The operator box of a food machine stands on an upright stainless pipe. This part joins the two.

- Pipe: 48.3 mm outside, 3.2 mm wall. Its end is 28 mm below the underside of the box floor, on the same axis as the floor's hole.
- Box floor: 2 mm sheet with a 42 mm hole and four 9 mm holes on a 64 mm circle, at 45° to the box's sides. Behind the hole's axis the box reaches only 34 mm.
- Two cables, 8 and 5 mm thick, run up the pipe into the box and must not meet a sharp edge.
- Load: someone leans on the top of the box with 200 N, 306 mm above its floor.
- The box must come off again; the pipe side may be permanent.
- Hosed down daily; no water may get into the box. The box's seams are filled with food-grade silicone.
- 25 a year.

The lean gives 200 × 0.306 = 61 N·m at the box floor. Screws on a 64 mm circle at 45° form two rows 45 mm apart, so two of them share about 1.35 kN, which is little for M8.

I turn the collar from 304 bar, so that it can be welded to the pipe. The pipe enters a 48.6 mm socket, 12 mm deep. With the 28 mm left up to the floor, this makes the collar 40 mm high. At the socket's mouth the outside is only 58 mm, a wall of 4.7 mm, so that pipe and collar heat alike under the torch. From there a cone widens upward to 90 mm over 16 mm, so that no flat underside holds drops.

Above the socket the bore is 42 mm, level with the pipe's 41.9 mm, and its upper edge is chamfered. That alone doesn't spare the cables: the floor's hole is 42 mm too, so its cut edge stands 1 mm inside the chamfer. So I ask the box's designer to round both edges of that hole by 0.5 mm, before the cables go in.

The four M8 threads are 13 mm deep and blind, so no water climbs through them. It could still creep between the collar and the floor to the bore and the screw holes, so silicone fills that joint as well.

A fully round collar would jut out 11 mm behind the box, and this flat ledge would hold water against the joint. So a flat is milled down the collar's back, 34 mm from the axis and level with the back of the box; this leaves 7.4 mm of wall beside the threads. The collar is welded to the pipe with this flat to the rear.

The model, in build123d:

```python
"""Arm collar. z = 0 is the socket's mouth; the box floor lies on z = 40."""

import math
from build123d import *

LEAD_IN = 0.5
PITCH = {3: 0.5, 4: 0.7, 5: 0.8, 6: 1, 8: 1.25, 10: 1.5, 20: 2.5}
ARM_D = 48.3
COLLAR_D, COLLAR_H, COLLAR_PCD, COLLAR_SOCKET, COLLAR_BORE = 90, 40, 64, 12, 42
COLLAR_BACK = 34  # from the axis to the flat, level with the back of the box
DOWN = (0, 0, -1)
RIGHT = (1, 0, 0)
REAR = (0, 1, 0)
STANDING = (Align.CENTER, Align.CENTER, Align.MIN)
CUT = Mode.SUBTRACT


def aim(at, z, x=None):
    """The place at a point whose z axis runs along z."""
    if x is None:
        x = REAR if abs(Vector(z).X) > 0.9 else RIGHT
    return Plane(origin=Vector(at), x_dir=x, z_dir=z).location


def polar(radius, angle, about=(0, 0)):
    return (about[0] + radius * math.cos(math.radians(angle)), about[1] + radius * math.sin(math.radians(angle)))


def bolt_circle(pcd, about=(0, 0), first=45):
    return [polar(pcd / 2, first + 90 * k, about) for k in range(4)]


def level(points, z):
    return [(x, y, z) for x, y in points]


def rounds(d, points, way, length, mode=Mode.ADD):
    with Locations(*[aim(p, way) for p in points]):
        Cylinder(d / 2, length, align=STANDING, mode=mode)


def drill(d, points, way, depth):
    rounds(d, points, way, depth, CUT)


def blind(d, points, way, depth, core, run_out):
    """Blind holes: d to depth, then the drill's core for the run-out, and its point."""
    drill(d, points, way, depth)
    drill(core, points, way, depth + run_out)
    with Locations(*[aim(p, way) * Pos(0, 0, depth + run_out) for p in points]):
        Cone(core / 2, 0, 0.3 * core, align=STANDING, mode=CUT)


def tap(m, points, way, depth):
    blind(m, points, way, depth, round(m - PITCH[m] + 0.01, 1), 3 * PITCH[m])


def turned(*rows, mode=Mode.ADD):
    """A body about z through corners (diameter, z) or (diameter, z, chamfer)."""
    spots = [Vector(row[0] / 2, row[1]) for row in rows]
    outline = []
    for k, (row, spot) in enumerate(zip(rows, spots)):
        neighbours = (spots[k - 1], spots[(k + 1) % len(spots)])
        outline += [spot + (n - spot).normalized() * row[2] for n in neighbours] if len(row) > 2 else [spot]
    with BuildSketch(Plane.XZ) as half:
        Polygon(*outline)
    revolve(half.sketch, Axis.Z, mode=mode)


socket, bore = ARM_D + 0.3, COLLAR_BORE
with BuildPart() as collar:
    turned((socket, 0, LEAD_IN), (58, 0), (COLLAR_D, 16), (COLLAR_D, COLLAR_H, 1), (bore, COLLAR_H, 1), (bore, COLLAR_SOCKET), (socket, COLLAR_SOCKET))
    with Locations((0, COLLAR_BACK, 0)):  # leaves no ledge behind the box
        Box(COLLAR_D, COLLAR_D, COLLAR_H, align=(Align.CENTER, Align.MIN, Align.MIN), mode=CUT)
    tap(8, level(bolt_circle(COLLAR_PCD), COLLAR_H), DOWN, 13)

result = collar.part
```
